We need the driven gear of a right-angle pair in a robot's wrist, 1,500 a year. It turns the input of the bend axis's reducer.

All distances run from the apex, where the two shafts' axes cross, along this gear's own axis. Its mate has 24 teeth of module 3, and the ratio is 1:1. The gear runs in two taper roller bearings, 25 × 42 × 12 mm, back to back with a 2.5 mm ring between their cups. The first cone's back stands at 55 mm. Allow a 0.5 mm shim at each end of the pair and a circlip behind.

The reducer's input gear has a splined stub, 15 teeth of module 1, which is pressed in from the rear between 62 and 86 mm.

Keep the first 25 mm from the apex free, as other gears turn there. The room round the teeth is 88 mm across. Torque: 14 N m rated, 45 at peak, in grease.

A ratio of 1:1 gives this gear 24 teeth of module 3 too, on a pitch diameter of 72 mm. The teeth are 12 mm wide. At the mean diameter of 63.5 mm, 45 N m push with 1,420 N, which bends a tooth with about 125 N/mm². Case-hardened 16MnCr5 bears that easily and gives the flanks a hard skin.

The toe starts 26 mm from the apex, just clear of the gears there. Behind the teeth a 33 mm collar backs the front shim. Then comes one ground journal of 25 mm for both bearings, and a circlip groove at 82 mm. The shims set mesh and bearing play without any machining at assembly.

The spline fills the rear 28 mm of the bore. Ahead of it the bore opens to 18 mm, so that the broach passes clear and cuts only the length that works.

The blank is turned and the teeth are milled before hardening.

The part in FreeCAD (millimetres):

```python
"""Bend bevel wheel."""

import math
import FreeCAD as App
import Part
from FreeCAD import Vector

Z = Vector(0, 0, 1)


def polar(radius, angle):
    return radius * math.cos(math.radians(angle)), radius * math.sin(math.radians(angle))


EDGE = 0.5
BEVEL_BACKLASH = 0.05
BEARING_WIDTH, BEARING_RIB = 12, 33  # a taper roller bearing: its width, the cone's back
BEVEL_SHIM, CUP_RING = (25, 35, 0.5), (30, 42, 2.5)  # DIN 988
CIRCLIP_GROOVE = (23.9, 1.3)  # DIN 471: groove and its width
TWIST_SPLINE = 15
J5_FACE = 55
MODULE, COUNT, FACE, BACK = 3, 24, 12, 44
BEVEL_BEARINGS = 2 * BEARING_WIDTH + CUP_RING[2]
SMALL_JOURNAL = 25.01


def outline(points):
    """A face through points."""
    return Part.Face(Part.makePolygon([*points, points[0]]))


def spun(profile):
    """Revolves a profile of (diameter, level) about the Z axis."""
    return outline([Vector(d / 2, 0, z) for d, z in profile]).revolve(Vector(0, 0, 0), Z, 360)


def stepped(start, outer, inner, edge=EDGE):
    """The profile of a turned piece from its steps (diameter, level at which it ends), with chamfers on the outside corners and at the mouths of the bore."""
    def side(steps):
        return [p for (d, end), begin in zip(steps, [start, *[end for _, end in steps]]) for p in ((d, begin), (d, end))]
    corners, profile = side(outer) + side(inner)[::-1], []
    for before, (d, z), after in zip([corners[-1], *corners], corners, [*corners[1:], corners[0]]):
        legs = [Vector((p[0] - d) / 2, p[1] - z, 0) for p in (before, after)]
        cut = min(edge, *(0.3 * leg.Length for leg in legs))
        outside = d > 0 and legs[0].cross(legs[1]).z < 0 and (z in (start, outer[-1][1]) or (d, z) in side(outer) and cut == edge)
        profile += [(d + 2 * cut * leg.x / leg.Length, z + cut * leg.y / leg.Length) for leg in legs] if outside else [(d, z)]
    return profile


def tooth_half(module, count, angle, backlash, radius):
    """Half the angle that an involute tooth takes up at a radius."""
    pressure = math.radians(angle)
    pitch_radius = module * count / 2
    roll = math.acos(min(1, pitch_radius * math.cos(pressure) / radius))
    return math.degrees((math.pi * module / 2 - backlash) / (2 * pitch_radius) + math.tan(pressure) - pressure - math.tan(roll) + roll)


def tooth_flanks(count, backlash, tip, root, shares):
    """Points on each flank of an involute spline of module 1 with 25 degree flanks, in turn round the wheel: on the pitch circle, and at these shares of the way to root and tip."""
    heights = sorted([0, *[end * share for end in (-root, tip) for share in shares]])
    radii = [count / 2 + height for height in heights]
    return [[polar(r, 360 * k / count + side * tooth_half(1, count, 25, backlash, r)) for r in radii[::-side]] for k in range(count) for side in (-1, 1)]


def spline_bore(count):
    """Its teeth are eased at their tips, to clear the fillets that the hob leaves on the shaft."""
    true, eased = ([p for flank in tooth_flanks(count, -ease, tip=1.15, root=1.0, shares=(0.5, 1)) for p in flank] for ease in (0, 0.2))
    return [q if math.hypot(*p) < count / 2 - 0.75 else p for p, q in zip(true, eased)]


def bevel_point(height, scale=1.0, angle=0):
    """A point on a mitre gear's back cone, at a height over the pitch line and an angle from the middle of a gap; scale draws it toward the apex."""
    cone = MODULE * COUNT / math.sqrt(2)
    out, side = polar(cone + height, angle)
    return Vector(out / math.sqrt(2), side, (2 * cone - out) / math.sqrt(2)) * scale


BEVEL_TOE = 1 - FACE * math.sqrt(2) / (MODULE * COUNT)


def bevel_flank(height, scale=1.0, side=1):
    """A point on the flank of the gap that lies along +x."""
    count = COUNT * math.sqrt(2)
    half = 180 / count - tooth_half(MODULE, count, 20, BEVEL_BACKLASH, MODULE * count / 2 + height)
    return bevel_point(height, scale, side * half)


BEVEL_HEIGHTS = (-1.25 * MODULE, 0, 1.15 * MODULE)


def bevel_profile(shank, bore):
    """The blank: cones in front, then the steps of the shank and of the bore."""
    tip, root = 0.9 * MODULE, -1.6 * MODULE
    cones = [(2 * p.x, p.z) for p in (bevel_point(root, BEVEL_TOE), bevel_point(tip, BEVEL_TOE), bevel_point(tip), bevel_point(root))]
    plain = stepped(cones[0][1], [(cones[3][0], BACK), *shank], bore)
    return cones + plain[2:]


def bevel_gap():
    """The gap that lies along +x."""
    sections = []
    for scale in (BEVEL_TOE - 0.03, 1.03):
        left, right = ([bevel_flank(h, scale, side) for h in BEVEL_HEIGHTS] for side in (1, -1))
        sections.append(Part.Wire([
            Part.Arc(*left).toShape(),
            Part.LineSegment(left[2], right[2]).toShape(),
            Part.Arc(*right[::-1]).toShape(),
            Part.LineSegment(right[0], left[0]).toShape(),
        ]))
    return Part.makeLoft(sections, True, True)


def make_bevel_gear(profile, count, start, end):
    # the seam of the turned faces lies in the middle of a gap
    blank = spun(profile).rotated(Vector(0, 0, 0), Z, 1.5 * 360 / COUNT)
    gap = bevel_gap()
    bevel = blank.cut([gap.rotated(Vector(0, 0, 0), Z, (k + 0.5) * 360 / COUNT) for k in range(COUNT)])
    bore = outline([Vector(x, y, start) for x, y in spline_bore(count)]).extrude(Vector(0, 0, end - start))
    return bevel.cut(bore)


SHANK_CLIP = BEVEL_BEARINGS + BEVEL_SHIM[2]  # from the front cone's back to the circlip


def bevel_shank(cone):
    """A shank for two taper bearings between shims, which are picked at assembly: the front one sets the mesh, the rear one the bearings' play."""
    clip = cone + SHANK_CLIP
    return [(BEARING_RIB, cone - BEVEL_SHIM[2]), (SMALL_JOURNAL, clip), (CIRCLIP_GROOVE[0], clip + CIRCLIP_GROOVE[1]), (24.8, clip + 4)]


BEND_WHEEL_END = J5_FACE + SHANK_CLIP + 4
BEND_PROFILE = bevel_profile(bevel_shank(J5_FACE), [(18, BEND_WHEEL_END - 28), (TWIST_SPLINE - 2, BEND_WHEEL_END)])

result = make_bevel_gear(BEND_PROFILE, TWIST_SPLINE, BEND_WHEEL_END - 28, BEND_WHEEL_END)
Part.show(result)
```
